We need the piece that carries six 1-litre bottles round a centrifuge's axis at 9,000 rpm. Heights are from the rotor's base.

- Six ready-made cups, 60° apart, are built in. Each is 101.6 mm across outside, widening upward by 0.55° a side, and leans 20° inward. Its inner floor is centred at radius 152.2, z = 29.5; the cup's floor is 1.5 mm thick.
- Each cup pushes outward with 157 kN: 148 on its side, 54 on its floor.
- A metal core is built in from z = 92 to 144: 54 mm round, with a 55 mm hexagon from z = 108 to 128 and a 10 mm hole in each flat.
- A seal needs a flat face at z = 142, out to 60 mm across.
- A plate closes the underside. A wound shell outside takes the hoop load.

Stay within radius 205 and z = 10 to 220. Spills must run back inward at rest. The whole rotor should be light. Tools open vertically; 800 a year.

High load and low mass call for carbon fibre: SMC in a carbon-fabric epoxy grade, compression moulded round the cups and the core.

The shell takes the hoop load, so this piece mainly has to tie the wells to the centre. A 16 mm deck does that. Between each pair of wells it deepens into a bridge whose underside drops to z = 110, where the walls of two loaded wells meet. A 78 mm boss leaves 12 mm round the core, and 7 at the hexagon's corners.

The space between the wells is hollow. The chambers open downward and have draft, so the tool pulls straight out. The outer wall beside them is 4.5 mm, backed by the shell.

The moulding fills the core's six holes and so forms radial pegs. When the boss grows away from the metal at speed, they slide outward and keep it centred. The hexagon takes the torque.

Outside the sunken deck, a terrace falls inward at 26°. It leads spilt liquid back from an upright annulus wall at radius 152.

CAD program (CadQuery, mm):

```python
"""Rotor body."""

from math import cos, radians, sin, tan
import cadquery as cq

WELLS = 6
TILT = 20
WELL_D = 98.6
SAMPLE_R = 194
FLOOR_Z = 29.5
FLOOR_ROUND = 16
WELL_LENGTH = 170
SIN, COS, TAN = sin(radians(TILT)), cos(radians(TILT)), tan(radians(TILT))
FLOOR_R = SAMPLE_R - FLOOR_ROUND * (1 - SIN) - (WELL_D / 2 - FLOOR_ROUND) * COS
WELL = cq.Location((FLOOR_R, 0, FLOOR_Z), (0, -TILT, 0))
LINER_WALL = 1.5
DRAFT = tan(radians(0.55))
DECK_Z, DECK_R, DECK_BLEND = 142, 89, 40
TERRACE_R, TERRACE_Z, TERRACE_SLOPE = 115, 181, 26
ANNULUS_R, ANNULUS_TOP = 152, 220
DIMPLE_D, DIMPLE_DEEP, DIMPLE_R = 11, 1, 136
SIDE_WALL, TUBE_WALL, FLOOR_WALL, DECK_WALL, TERRACE_WALL, ANNULUS_WALL = 4.5, 4.2, 5.5, 16, 7, 3
FOOT_Z, BOSS_Z, BOSS_D = 12.5, 100, 78
HAUNCH_R, BRIDGE_R, BRIDGE_Z = 62, 116, 110  # the deck deepens into a bridge between each pair of wells
PLATE_WALL = 9
CROWN_WALL = 8
PLATE_R = 195
BELLY_ROUND = 36
LIP_R = 139
SHELL_WALL = 6
LIP_ROOT_Z = 215
INSERT_D = 54
INSERT_AF = 55
INSERT_H = 52
HEX_H = 20
INSERT_Z = BOSS_Z - CROWN_WALL
PEG_D, PEG_DEEP, PEG_ANGLES = 10, 4, range(30, 360, 60)  # radial pegs keep the body centred as it grows at speed


def turned(*corners):
    """Solid turned from half of a section through the axis; a corner is (r, z) or (r, z, radius)."""
    points = [cq.Vector(corner[0], 0, corner[1]) for corner in corners]
    half = cq.Face.makeFromWires(cq.Wire.makePolygon(points, close=True))
    for point, (_, _, *radius) in zip(points, corners):
        if radius:
            vertex = min(half.Vertices(), key=lambda v: (v.Center() - point).Length)
            half = half.fillet2D(radius[0], [vertex])
    return cq.Workplane(obj=cq.Solid.revolve(half, 360.0, cq.Vector(0, 0, 0), cq.Vector(0, 0, 1)))


def around(tool, angles):
    """Copies of a tool, turned about the axis."""
    shape = tool.val()
    return cq.Workplane().newObject([shape.moved(cq.Location((0, 0, 0), (0, 0, 1), angle)) for angle in angles])


def side_r(z, wall):
    """Radius of the cone that lies a wall outside the wells."""
    return FLOOR_R + (WELL_D / 2 + wall) / COS - (z - FLOOR_Z) * TAN


def side_z(r, wall):
    return (side_r(0, wall) - r) / TAN


def under_z(r, wall):
    """Height of the cone that lies a wall under the well floors."""
    return FLOOR_Z - wall / COS + (r - FLOOR_R) * TAN


def under_r(z, wall):
    return (z - under_z(0, wall)) / TAN


def belly(side, under):
    """Where those two cones meet."""
    x, _, z = (WELL * cq.Location((WELL_D / 2 + side, 0, -under))).toTuple()[0]
    return x, z


def terrace_z(r):
    return TERRACE_Z + (r - TERRACE_R) * tan(radians(TERRACE_SLOPE))


def drilled(d, deep):
    """Room of a drilled hole, down from z = 0."""
    return turned((0, 0), (0, -deep - d / 2 / tan(radians(59))), (d / 2, -deep), (d / 2, 0))


def mandrel():
    """The form that body and pressure plate give to the winding."""
    under, wall_r = FLOOR_WALL + PLATE_WALL, ANNULUS_R + ANNULUS_WALL
    return turned(
        (0, SHELL_WALL),
        (under_r(SHELL_WALL, under), SHELL_WALL, 30),
        (*belly(SIDE_WALL, under), BELLY_ROUND - SHELL_WALL),
        (wall_r + 0.5, side_z(wall_r + 0.5, SIDE_WALL), 10),
        (wall_r, LIP_ROOT_Z),
        (LIP_R, ANNULUS_TOP),
        (0, ANNULUS_TOP),
    )


def body_form():
    """The body's outside, before wells and chambers."""
    beyond = SAMPLE_R + 20
    form = turned(
        (0, FOOT_Z),
        (under_r(FOOT_Z, FLOOR_WALL), FOOT_Z),
        (beyond, under_z(beyond, FLOOR_WALL)),
        (beyond, ANNULUS_TOP),
        (ANNULUS_R + 0.3, ANNULUS_TOP),
        (ANNULUS_R, terrace_z(ANNULUS_R), 4),
        (TERRACE_R, TERRACE_Z, 10),
        (DECK_R, DECK_Z, DECK_BLEND),
        (0, DECK_Z),
    ).intersect(mandrel())
    cone = cq.Solid.makeCone(
        DIMPLE_D / 2 - DIMPLE_DEEP, DIMPLE_D / 2 + DIMPLE_DEEP, 2 * DIMPLE_DEEP, pnt=cq.Vector(0, 0, -DIMPLE_DEEP)
    )
    dimple = cq.Workplane(obj=cone.moved(cq.Location((DIMPLE_R, 0, terrace_z(DIMPLE_R)), (0, -TERRACE_SLOPE, 0))))
    return form.cut(around(dimple, range(180 // WELLS, 360, 360 // WELLS)))


def housing_slot(z):
    """Length and width of the housing round a well at a height."""
    width = WELL_D + 2 * (TUBE_WALL + z * DRAFT)
    inner = side_r(z, 0) - WELL_D / 2 / COS - 3.5
    return 2 * (SAMPLE_R - inner) + width, width


def chambers():
    """The hollow under the deck, round the boss and between the wells."""
    ceiling, skirt_r, eaves_r = DECK_Z - DECK_WALL, PLATE_R - 1, side_r(TERRACE_Z + 10, 0)
    housing = (
        cq.Workplane("XY")
        .center(SAMPLE_R, 0)
        .slot2D(*housing_slot(0))
        .workplane(offset=ANNULUS_TOP)
        .slot2D(*housing_slot(ANNULUS_TOP))
        .loft()
    )
    room = turned(
        (0, 0),
        (skirt_r + 1, 0),
        (skirt_r, side_z(skirt_r, 0), 20),
        (eaves_r, side_z(eaves_r, 0), 2),
        (BRIDGE_R + 1, TERRACE_Z - TERRACE_WALL, 3),
        (BRIDGE_R, BRIDGE_Z, 3),
        (DECK_R, BRIDGE_Z, 10),
        (HAUNCH_R, ceiling, 10),
        (BOSS_D / 2 + 0.5, ceiling, 6),
        (BOSS_D / 2, BOSS_Z, 1),
        (0, BOSS_Z),
    )
    return room.cut(around(housing, range(0, 360, 360 // WELLS)))


def cup(wall):
    """A well's room about its own axis, or with a wall the outside of its liner; it has draft."""
    r = WELL_D / 2 + wall
    return turned((0, -wall), (r, -wall, FLOOR_ROUND + wall), (r + DRAFT * WELL_LENGTH, WELL_LENGTH), (0, WELL_LENGTH))


def insert_form():
    """The hub insert's outside: a hexagon between two round ends, with a peg hole in each flat."""
    hexagon = (
        cq.Workplane("XY", origin=(0, 0, (INSERT_H - HEX_H) / 2))
        .polygon(6, INSERT_AF / cos(radians(30)))
        .extrude(HEX_H)
    )
    peg = drilled(PEG_D, PEG_DEEP).rotate((0, 0, 0), (0, 1, 0), 90).translate((INSERT_AF / 2, 0, INSERT_H / 2))
    return cq.Workplane("XY").circle(INSERT_D / 2).extrude(INSERT_H).union(hexagon).cut(around(peg, PEG_ANGLES))


well = cq.Workplane(obj=cup(LINER_WALL).val().moved(WELL))

result = (
    body_form()
    .cut(chambers())
    .cut(around(well, range(0, 360, 360 // WELLS)))
    .cut(insert_form().translate((0, 0, INSERT_Z)))
)
```
